A stabilised camera of about 0.3 kg hangs from this plate, which rests on four soft dampers in a drone's nose; a hard landing pulls it down with 30 N. From the pan axis (x forward), the dampers stand at x = ±20, y = ±22, and their necks fit a 5.5 mm hole in 1.5 mm sheet. The pan motor, 27.5 mm across, bolts on below with four M2 screws on a 16 mm circle, at 45 degrees. Cables pass its centre in a bush of 6.8 mm, and its own lead leaves 15 degrees to the left of straight ahead. A control board above needs clinched standoffs at x = ±20, y = ±12, and a clinched stop pin belongs at x = 17; both take 4.2 mm holes. The plate must pass upward through an opening of 54 × 58 mm with 7 mm corners, where a tongue 24 mm wide reaches 2 mm in from each side. Yearly need: 120.

The damper necks settle the thickness at 1.5 mm. Aluminium 6061 sheet holds clinched standoffs, and a laser cuts the whole outline with its holes. The clinch holes are then drilled in a jig, as they need a truer bore.

The plate is 52 × 56 mm with 6 mm corners, which leaves 1 mm all round in the opening. A waist 28 mm wide and 11 mm deep in each side clears the tongues.

With 30 N at the middle and supports 20 mm away, the bending moment is 300 N mm. The waist leaves 34 mm of width, less the 7 mm cable hole, for a modulus of 10 mm³ and a stress of 30 MPa. That is far below the yield of 6061-T6, and the motor's flange stiffens the same place. A notch of 3 mm radius in the front edge lets the motor's lead up to the board. The plate is tumbled and anodised, so no sharp edge meets a cable.

CAD program (FreeCAD, mm):

```python
"""Gimbal plate."""

import math
import FreeCAD as App
import Part
from FreeCAD import Vector

CLEAR = {2: 2.2, 2.5: 2.7, 3: 3.4}  # clearance holes
CLINCH_HOLE = 4.2  # self-clinching nuts and standoffs, M2.5 and M3
PLATE_T = 1.5
BUSH_HOLE = 7
DAMPER_PITCH = (40, 44)
DAMPER_NECK = 5.5
GIMBAL_PLATE = (52, 56)
GIMBAL_BOARD_PITCH = (40, 24)
STATOR_PCD = 16
STOP_R = 17
PAN_LEAD_ANGLE = 15
SIDES = (1, -1)


def grid(pitch, x=0):
    """Four holes on a rectangle."""
    a, b = pitch if isinstance(pitch, tuple) else (pitch, pitch)
    return [(x + i * a / 2, j * b / 2) for i in SIDES for j in SIDES]


def on_circle(pcd):
    """Four holes on a pitch circle, at 45 degrees."""
    return grid(pcd * math.sqrt(0.5))


def slot(length, width, y):
    """Slot along x, centred on (0, y), as thick as the plate."""
    r = width / 2
    c = length / 2 - r
    edges = [
        Part.LineSegment(Vector(-c, y - r, 0), Vector(c, y - r, 0)).toShape(),
        Part.Arc(Vector(c, y - r, 0), Vector(c + r, y, 0), Vector(c, y + r, 0)).toShape(),
        Part.LineSegment(Vector(c, y + r, 0), Vector(-c, y + r, 0)).toShape(),
        Part.Arc(Vector(-c, y + r, 0), Vector(-c - r, y, 0), Vector(-c, y - r, 0)).toShape(),
    ]
    return Part.Face(Part.Wire(edges)).extrude(Vector(0, 0, PLATE_T))


GIMBAL_CLINCHES = [*grid(GIMBAL_BOARD_PITCH), (STOP_R, 0)]  # four standoffs and the pin of the pan stop
PAN_NOTCH = (GIMBAL_PLATE[0] / 2, GIMBAL_PLATE[0] / 2 * math.tan(math.radians(PAN_LEAD_ANGLE)))

plate = Part.makeBox(*GIMBAL_PLATE, PLATE_T, Vector(-GIMBAL_PLATE[0] / 2, -GIMBAL_PLATE[1] / 2, 0))
plate = plate.makeFillet(6, [e for e in plate.Edges if e.BoundBox.ZLength > PLATE_T / 2])

cuts = [slot(DAMPER_PITCH[0] - 12, 22, side * GIMBAL_PLATE[1] / 2) for side in SIDES]
cuts.append(Part.makeCylinder(BUSH_HOLE / 2, PLATE_T))
for points, d in ((grid(DAMPER_PITCH), DAMPER_NECK), (GIMBAL_CLINCHES, CLINCH_HOLE), (on_circle(STATOR_PCD), CLEAR[2])):
    for x, y in points:
        cuts.append(Part.makeCylinder(d / 2, PLATE_T, Vector(x, y, 0)))
cuts.append(Part.makeCylinder(3, PLATE_T, Vector(*PAN_NOTCH, 0)))  # notch for the pan motor's lead

result = plate.cut(cuts)
Part.show(result)
```
